Please design the piece that hangs a foot from the shank of a powered leg. All sizes are from the ankle pivot.

- Above: a 28 mm tube whose end stands 22 mm up, with 40 mm of it available. A 5.1 mm cross hole runs front to back 32 mm above that end.
- Below: a 16 mm thick stirrup, rising to 13 mm above the pivot. It swings 20° toes up and 30° down.
- Pivot: a 10 mm pin whose clip fits 30 mm across the outer faces.
- Stop: a 5 × 30 dowel, 14 mm below the pivot, runs in the stirrup's slot.
- Two sprung plungers, 24 mm ahead and behind. At neutral their tips are level with the pivot and carry nothing. As the foot leaves neutral, one of them pushes up with 178 N, rising to about 330 N at 30° down.

The worst load is 300 N down at the toe, 205 mm ahead and 69 mm to one side. We build 200 a year; left and right should be the same.

The toe load makes 62 N·m about the pivot, and the stop at 14 mm turns that into 4.4 kN. Two cheeks of 6.8 mm share it: 4,400 / (2 × 6.8 × 5) = 65 MPa under the dowel. 7075 carries that easily at low weight, and milling from the solid avoids a joint at the ankle.

The slot is 16.4 mm wide and leaves the stirrup 0.2 a side. The pivot holes are reamed through both cheeks in line. Three holes of 4.98 mm take pressed 5 mm dowels: one stop, and two anvils for the plungers. The anvils' centres lie 2.5 mm above the pivot, so their undersides meet the tips exactly at neutral.

Above the slot 6 mm of metal remains, then a 28.1 mm socket, 40 deep, where the tube is bonded. The body is 34 mm across but 42 front to back, which gives the two M5 cross screws about 7 mm of thread. The outline widens to 62 mm at the anvils. It is symmetrical, so one piece fits either leg.

The model, in CadQuery:

```python
"""Ankle fork."""

import cadquery as cq

LINK_D = 28
TUBE_SEAT, DOG_SCREW = 40, 32
FORK_SOCKET = 22
HIP_BLOCK_W = 42
FORK_T, FORK_CHEEK, STIRRUP_T, ANKLE_PIN_D = 34, 30, 16, 10
SPRING_Y = 24
ANKLE_STOP_R, STOP_PIN_D, STOP_PIN_HOLE = 14, 5, 4.98
LEAD_IN = 0.5


def seat(body, plane, at, d, depth):
    """A bore with a lead-in."""
    return body.copyWorkplane(cq.Workplane(plane, origin=at)).cskHole(d, d + 2 * LEAD_IN, 90, depth)


FORK_PINS = [(0, -ANKLE_STOP_R), (-SPRING_Y, STOP_PIN_D / 2), (SPRING_Y, STOP_PIN_D / 2)]  # the stop, and an anvil over each plunger

top = FORK_SOCKET + TUBE_SEAT
edge = [(10, -22, 9), (SPRING_Y + 7, -3, 6), (SPRING_Y + 7, 12, 8), (HIP_BLOCK_W / 2, 28, 12), (HIP_BLOCK_W / 2, top, 2)]
corners = edge + [(-x, z, r) for x, z, r in reversed(edge)]

part = cq.Workplane("XZ").polyline([(x, z) for x, z, r in corners]).close().extrude(FORK_T / 2, both=True)
for x, z, r in corners:
    part = part.edges(cq.selectors.NearestToPointSelector((x, 0, z))).fillet(r)

for y0, y1 in ((-FORK_T / 2, -FORK_CHEEK / 2), (-STIRRUP_T / 2 - 0.2, STIRRUP_T / 2 + 0.2), (FORK_CHEEK / 2, FORK_T / 2)):
    part = part.cut(cq.Workplane("XY").box(80, y1 - y0, 39, centered=False).translate((-40, y0, -23)))

part = seat(part, "XY", (0, 0, top), LINK_D + 0.1, TUBE_SEAT)
for s, plane in ((1, "ZX"), (-1, "XZ")):
    part = seat(part, plane, (0, s * FORK_CHEEK / 2, 0), ANKLE_PIN_D, FORK_CHEEK)

part = part.copyWorkplane(cq.Workplane("YZ", origin=(HIP_BLOCK_W / 2, 0, FORK_SOCKET + DOG_SCREW))).hole(5, HIP_BLOCK_W)
part = (
    part.copyWorkplane(cq.Workplane("XZ", origin=(0, -FORK_CHEEK / 2, 0)))
    .pushPoints(FORK_PINS)
    .hole(STOP_PIN_HOLE, FORK_CHEEK)
)

result = part
```
